- Job: close an unused 2U space in a 19-inch rack, let cooling air through and keep loose screws out.
- Datum: centre of the space, on the posts' front plane; x across, y up, z toward the aisle.
- Posts: inner edges at x = ±225 mm. The part bears on their fronts, is earthed through them and pulls out toward +z.
- Fixings: M6 screws at x = ±232.55, y = ±38.1 mm, up to 1.5 mm off sideways.
- Standard outline: 482.6 × 88.1 mm. Neighbouring spaces begin at y = ±44.45 mm; no plain band is wanted there.
- Cables begin at z = -15 mm.
- Load: a 100 N palm push at the centre, toward -z; at most 2 mm of bend, no lasting set.
- Air: 17 l/s for at most 5 Pa. Nothing 4 mm thick may pass.
- Mass under 500 g; dry indoor air; black.
- 3,000 a year, without a full-width die or joining work.

A flat steel sheet stiff enough for the push would be too heavy, so I fold 1.2 mm S235 into a channel 13 mm deep. Its flanges end 11.8 mm behind the posts' front plane, short of the cables, and at 440 mm long they pass between the posts with 5 mm to spare at each end.

The vents are 3.3 mm holes, 6.25 mm apart in staggered rows. The 27 rows on the face give about 14,000 mm² once powder coated, for a loss of about 2 Pa. One more row on each side wraps round the fold, so stacked panels show no plain band.

A turret punch with an 11-pin cluster makes each row of 66 in six strokes, which needs no wide die. Reliefs 1.2 mm wide at the flange ends keep the press brake from tearing the flat ears. The fixing slots, 10.3 × 6.8 mm, let an M6 screw sit 2 mm off either way. The back of each ear is masked from the powder for 19 mm from its end, so that bare steel meets the post and earths the panel. The relief roots come right up to yield under the push, so that needs a test.

The part in FreeCAD (millimetres):

```python
"""Panel. The backs of the ears lie on z = 0; the show face looks toward +z."""

from math import asin, cos, pi, sin

import FreeCAD as App
import Part
from FreeCAD import Vector

RACK_UNIT = 44.45
WIDTH = 482.6
HEIGHT = 2 * RACK_UNIT - 0.8
SLOT_SPAN_X, SLOT_SPAN_Y = 465.1, 76.2
SLOT_LENGTH, SLOT_WIDTH = 10.3, 6.8
CORNER_RADIUS = 2
FLANGE_LENGTH = 440
CHANNEL_HEIGHT = 87.6  # over the folds, a small step inside the ears
THICKNESS = 1.2  # in S235 the webs between the vents spring back from a palm's push
DEPTH = 13
BEND_RADIUS = THICKNESS  # inside
K_FACTOR = 0.38
FLANGE_FLAT = DEPTH - THICKNESS - BEND_RADIUS
FOLD_START = CHANNEL_HEIGHT / 2 - THICKNESS - BEND_RADIUS
FOLD_CENTRE = Vector(0, FOLD_START, -BEND_RADIUS)
BEND_ALLOWANCE = (BEND_RADIUS + K_FACTOR * THICKNESS) * pi / 2
FOLD_END = FOLD_START + BEND_ALLOWANCE  # in the flat blank
RELIEF_LENGTH, RELIEF_WIDTH = 5, THICKNESS  # the brake would tear the ears without them
RELIEF_SPAN_X = FLANGE_LENGTH + RELIEF_WIDTH
RELIEF_SPAN_Y = 2 * FOLD_START + RELIEF_LENGTH - RELIEF_WIDTH
VENT_DIAMETER = 3.3  # as punched; once coated, the field is 40% open
VENT_COLUMNS, VENT_ROWS = 66, 29
VENT_PITCH = 6.25
ROW_PITCH = VENT_PITCH / 2
STAGGER = VENT_PITCH / 4  # rows lie to the right and to the left in turn
ROWS = [(STAGGER * (-1) ** row, ROW_PITCH * (row - VENT_ROWS // 2)) for row in range(VENT_ROWS)]  # their middles
EDGE_ROW, FOLD_ROW = ROWS[-2:]

ORIGIN = Vector(0, 0, 0)
Y_AXIS, Z_AXIS = Vector(0, 1, 0), Vector(0, 0, 1)


def columns(x, y):
    """The places of the vents along one row, whose middle is at x, y."""
    return [(x + VENT_PITCH * (column - (VENT_COLUMNS - 1) / 2), y) for column in range(VENT_COLUMNS)]


def fold_vent(x, y):
    """The part of a vent, punched at x, y in the flat blank, that the upper fold wraps round its radius."""
    radius, tip = VENT_DIAMETER / 2, 0.99  # the last section lies just inside the hole's rim
    first, last = asin(max((FOLD_START - y) / radius, -tip)), asin(min((FOLD_END - y) / radius, tip))
    inner, outer = BEND_RADIUS / 2, 1.5 * BEND_RADIUS + THICKNESS
    sections = []
    for share in 0, 0.25, 0.5, 0.75, 1:
        angle = first + share * (last - first)
        folded = 90 * (y + radius * sin(angle) - FOLD_START) / BEND_ALLOWANCE
        left, right = x - radius * cos(angle), x + radius * cos(angle)
        corners = [(left, outer, 0), (left, inner, 0), (right, inner, 0), (right, outer, 0), (left, outer, 0)]
        section = Part.makePolygon([Vector(*corner) for corner in corners])
        section.Placement = App.Placement(FOLD_CENTRE, App.Rotation(Vector(1, 0, 0), 90 - folded))
        sections.append(section)
    return Part.makeLoft(sections, True)


def slots(span_x, span_y, length, width, angle=0):
    """Four slots as deep as the sheet, with their middles on the corners of a rectangle round the origin."""
    end, side = length / 2, width / 2
    reach = end - side
    outline = Part.Wire([
        Part.LineSegment(Vector(-reach, -side, 0), Vector(reach, -side, 0)).toShape(),
        Part.Arc(Vector(reach, -side, 0), Vector(end, 0, 0), Vector(reach, side, 0)).toShape(),
        Part.LineSegment(Vector(reach, side, 0), Vector(-reach, side, 0)).toShape(),
        Part.Arc(Vector(-reach, side, 0), Vector(-end, 0, 0), Vector(-reach, -side, 0)).toShape(),
    ])
    slot = Part.Face(outline).extrude(Vector(0, 0, THICKNESS)).rotated(ORIGIN, Z_AXIS, angle)
    return [slot.translated(Vector(i * span_x / 2, j * span_y / 2, 0)) for i in (-1, 1) for j in (-1, 1)]


# Upper fold, with the vents that run into it
fold_section = Part.makePolygon([
    Vector(-FLANGE_LENGTH / 2, FOLD_START, 0),
    Vector(FLANGE_LENGTH / 2, FOLD_START, 0),
    Vector(FLANGE_LENGTH / 2, FOLD_START, THICKNESS),
    Vector(-FLANGE_LENGTH / 2, FOLD_START, THICKNESS),
    Vector(-FLANGE_LENGTH / 2, FOLD_START, 0),
])
fold = Part.Face(fold_section).revolve(FOLD_CENTRE, Vector(-1, 0, 0), 90)
for vent in fold_vent(*EDGE_ROW), fold_vent(*FOLD_ROW):
    fold = fold.cut([vent.translated(Vector(x, y, 0)) for x, y in columns(0, 0)])

# Upper flange, into which the last row runs on; the lower one is its mirror image
flange_inside = CHANNEL_HEIGHT / 2 - THICKNESS
flange = Part.makeBox(
    FLANGE_LENGTH, THICKNESS, FLANGE_FLAT,
    Vector(-FLANGE_LENGTH / 2, flange_inside, -BEND_RADIUS - FLANGE_FLAT),
)
corners = [
    edge for edge in flange.Edges
    if edge.BoundBox.YLength > THICKNESS / 2 and edge.BoundBox.XLength < 1 and edge.BoundBox.ZLength < 1
    and edge.CenterOfMass.z < -DEPTH / 2
]
flange = flange.makeFillet(CORNER_RADIUS, corners)
flange = flange.cut([
    Part.makeCylinder(VENT_DIAMETER / 2, THICKNESS, Vector(x, flange_inside, z), Y_AXIS)
    for x, z in columns(STAGGER, FOLD_END - FOLD_ROW[1] - BEND_RADIUS)
])
upper_flange = fold.fuse(flange).removeSplitter()
lower_flange = upper_flange.mirror(ORIGIN, Y_AXIS)

# Face and ears, with the fixing slots, the reliefs and the row of vents along each fold
front = Part.makeBox(WIDTH, HEIGHT, THICKNESS, Vector(-WIDTH / 2, -HEIGHT / 2, 0))
front = front.makeFillet(CORNER_RADIUS, [edge for edge in front.Edges if edge.BoundBox.ZLength > THICKNESS / 2])
gap = HEIGHT - 2 * FOLD_START
front = front.cut([
    Part.makeBox(RELIEF_SPAN_X, gap, THICKNESS, Vector(-RELIEF_SPAN_X / 2, y - gap / 2, 0))
    for y in (-HEIGHT / 2, HEIGHT / 2)
])
front = front.cut(slots(SLOT_SPAN_X, SLOT_SPAN_Y, SLOT_LENGTH, SLOT_WIDTH))
front = front.cut(slots(RELIEF_SPAN_X, RELIEF_SPAN_Y, RELIEF_LENGTH, RELIEF_WIDTH, 90))
# The seam of each punch points past the fold line, so that it leaves no edge in the vent
punch = Part.makeCylinder(VENT_DIAMETER / 2, THICKNESS)
for row, angle in (ROWS[1], -90), (EDGE_ROW, 90):
    turned = punch.rotated(ORIGIN, Z_AXIS, angle)
    front = front.cut([turned.translated(Vector(x, y, 0)) for x, y in columns(*row)])

# Vent field between those two rows
places = [place for row in ROWS[2:-2] for place in columns(*row)]
field = [Part.Wire(Part.makeCircle(VENT_DIAMETER / 2, Vector(x, y, 0))) for x, y in places]
back = min(front.Faces, key=lambda face: face.CenterOfMass.z)
back.cutHoles(field)  # the back looks toward -z, so circles about +z wind as holes
panel = back.extrude(Vector(0, 0, THICKNESS))

result = panel.fuse([upper_flange, lower_flange])
Part.show(result)
```
